Needed: a bracket that guides a drone's battery on one side and receives a folded arm on the other. Measure x from the aircraft's middle and z from the top of the side tube it stands on.

- The tube's top is flat, 28 mm wide, centred at x 180, with tapped M4 holes 18 mm before and behind the bracket's middle.
- The pack's side is at x 152. It has an upright groove, 16.6 mm wide and 6 deep, open below and ending at z 31.5.
- The 12 kg pack slides down by hand and rests on four such groove ends. Allow 4 g on landing.
- The folded arm is a 49.8 mm tube. It crosses at x 245, z 55.2, climbs 11 degrees along the aircraft, and swings in from outside. Its hinge carries it; the bracket only limits its bounce up and down.
- Sun, spray, dust. Two per drone, 60,000 a year.

Rail and cradle lie on opposite sides of the tube, so one moulding in PA6-GF30 can do both jobs from one foot. The foot is 50 mm long, about 3 mm thick, and takes two M4 screws through drilled holes.

The rail is 16 mm wide in the 16.6 mm groove and stands 0.5 mm off its floor, so a dirty pack still slides. Its top, 4 x 16 mm at z 31.5, carries a quarter of the pack. At 4 g that is 118 N, under 2 MPa.

The cradle is a C open to the outside, with walls of about 4 mm. It is 14 mm wide, and over that width the arm climbs 2.7 mm. The sloping tube therefore needs 53.5 mm of height. A cradle 54.4 mm high inside would take it only if centred on the arm: with its middle at z 54.5, 0.7 mm below the arm's, the roof would be at z 81.8 at the rear edge, where the tube's top comes to 81.9, and the arm would strike it. The hinge is also 430 mm away, where 0.1 degree moves the tube 0.8 mm. So the cradle's middle is at z 55.2, level with the arm's, and its inside height is 57.5 mm, which leaves 2 mm above and below the tube. A 3 mm web joins rail, foot and cradle in the plane of the load.

The model, in CadQuery:

```python
"""Battery guide. Rail for the battery, and cradle for the folded front arm.

x runs from the aircraft's middle, y from the bracket's, and z from the middle of the side tube, 28.5 below its top.
"""

import cadquery as cq

CAST = 3  # thickness of the foot
FRAME_HALF = 28.5  # half the height of frames and side tubes
RAIL_X = 180
BATTERY_HALF = 152
GUIDE_TOP = 60
GUIDE_SCREW = 18
CLIP = (245, 83.7)  # middle of the cradle, and of the folded arm

x, z = CLIP
rail, foot = BATTERY_HALF - 5.5, FRAME_HALF + CAST


def cradle(x0, x1, half, r):
    """A rectangle about the folded arm, rounded on the side of the rail."""
    return (
        cq.Workplane("XZ")
        .moveTo(x1, z + half)
        .lineTo(x0 + r, z + half)
        .tangentArcPoint((x0, z + half - r), relative=False)
        .lineTo(x0, z - half + r)
        .tangentArcPoint((x0 + r, z - half), relative=False)
        .lineTo(x1, z - half)
        .close()
    )


# One half of the guide, from the middle plane toward -y
web = (
    cq.Workplane("XZ")
    .polyline([
        (rail + 2, foot - 1),
        (RAIL_X + 14, foot - 1),
        (x - 20, z - 29),
        (x - 20, z + 20),
        (RAIL_X, GUIDE_TOP - 1),
        (BATTERY_HALF + 4, GUIDE_TOP - 1),
        (rail + 2, GUIDE_TOP - 3),
    ])
    .close()
    .extrude(1.5)
    .edges(cq.selectors.NearestToPointSelector((RAIL_X, -0.75, GUIDE_TOP - 1)))
    .fillet(20)
)

middle, end = CAST + (GUIDE_SCREW - 4) / 100, CAST + (GUIDE_SCREW - 4 - 25) / 100  # thickness of the drafted foot
base = (
    cq.Workplane("XZ")
    .moveTo(RAIL_X, FRAME_HALF + middle / 2)
    .rect(28, middle)
    .workplane(offset=25)
    .moveTo(RAIL_X, FRAME_HALF + end / 2)
    .rect(28 - 2 * 25 / 80, end)
    .loft(ruled=True)
)

stop = (
    cq.Workplane("XZ")
    .moveTo(rail + 2, (FRAME_HALF + GUIDE_TOP) / 2)
    .rect(4, GUIDE_TOP - FRAME_HALF)
    .extrude(8, taper=1)
)

strut = (
    cq.Workplane("XZ")
    .polyline([
        (RAIL_X + 11, FRAME_HALF + 0.5),
        (RAIL_X + 17, FRAME_HALF + 0.5),
        (x - 14, z - 28),
        (x - 17, z - 25.5),
    ])
    .close()
    .extrude(8, taper=1)
)

guide = (
    web.union(base)
    .union(stop)
    .union(strut)
    .union(cradle(x - 31, x + 2, 32.55, 30).extrude(7, taper=1))
    .cut(cradle(x - 27, x + 9, 28.75, 26).extrude(9, taper=-1))  # 2 above and below the sloping arm
    .mirror("XZ", union=True)
)

# Screw holes through the foot
bores = (
    cq.Workplane("XY", origin=(0, 0, FRAME_HALF - 0.5))
    .pushPoints([(RAIL_X, -GUIDE_SCREW), (RAIL_X, GUIDE_SCREW)])
    .circle(4.5 / 2)
    .extrude(CAST + 1)
)

result = guide.cut(bores)
```
